A drone's camera unit, about 160 g, hangs on four hollow silicone balls, and this part holds their upper ends under the nose. The datum is the pan axis at the underside of the craft's top plate, with y toward the tail. Two M3 × 6 screws come down through that 2 mm plate at y 25 and −20. The balls stand at x ±19, y ±16. Each has a 5.5 mm neck made for a 2 mm wall, and above that an 8 mm flange 1.5 mm thick that needs free space. The bodies of the balls start 8 mm below the plate. Between them, the heads of the pan motor's three screws reach up to that same level, all within 10 mm of the pan axis, and they rise when the balls are squeezed. Five 1 mm leads arrive from the tail between x 6 and 13 and drop near the pan axis. Climbing hard loads it with 4 N. Build 300 a year.

Each ball's flange has to sit above its wall but below the craft's plate, so the part becomes a shallow tray, open at the top. It is 56 × 54 mm and 8 mm deep, with a 2 mm floor and rim. That leaves 6 mm inside for the 1.5 mm flanges.

I print it in PA12. At 300 a year no mould is needed, and 4 N is a trivial load for it. Four 5.5 mm holes in the floor grip the necks.

Two bosses, 8.4 mm across, take M3 brass inserts melted into 4 mm bores. Printed threads would wear each time the gimbal is removed. A 26 mm hole round the pan axis lets the leads down and clears the motor's screw heads by 3 mm at the side, and an 8 mm gap in the rear rim lets them in.

CAD program (CadQuery, mm):

```python
"""Gimbal hanger."""

import cadquery as cq

HANGER, HANGER_H, HANGER_Y, HANGER_SCREWS = (56, 54), 8, 2, (25, -20)
DAMPERS = [(x, y) for x in (-19, 19) for y in (-16, 16)]
DAMPER_NECK = 5.5
PRINT_WALL = 2
SERVO_D = 28
INSERT_D = 4


def make_gimbal_hanger():
    screws = [(0, y) for y in HANGER_SCREWS]
    pocket = (
        cq.Workplane("XY")
        .center(0, HANGER_Y)
        .rect(HANGER[0] - 2 * PRINT_WALL, HANGER[1] - 2 * PRINT_WALL)
        .extrude(PRINT_WALL - HANGER_H)
        .edges("|Z")
        .fillet(4)
    )
    bosses = cq.Workplane("XY").pushPoints(screws).circle(4.2).extrude(1 - HANGER_H)
    inserts = cq.Workplane("XY").pushPoints(screws).circle(INSERT_D / 2).extrude(1.5 - HANGER_H)
    necks = cq.Workplane("XY").pushPoints(DAMPERS).circle(DAMPER_NECK / 2).extrude(3 * HANGER_H, both=True)
    servo = cq.Workplane("XY").circle(SERVO_D / 2 - 1).extrude(3 * HANGER_H, both=True)
    # the way of the leads
    leads = (
        cq.Workplane("XY")
        .center(9.5, HANGER_Y + HANGER[1] / 2)
        .rect(8, 6)
        .extrude(PRINT_WALL - HANGER_H)
    )
    return (
        cq.Workplane("XY")
        .center(0, HANGER_Y)
        .rect(*HANGER)
        .extrude(-HANGER_H)
        .edges("|Z")
        .fillet(6)
        .cut(pocket)
        .union(bosses)
        .cut(inserts)
        .cut(necks)
        .cut(servo)
        .cut(leads)
    )


result = make_gimbal_hanger()
```
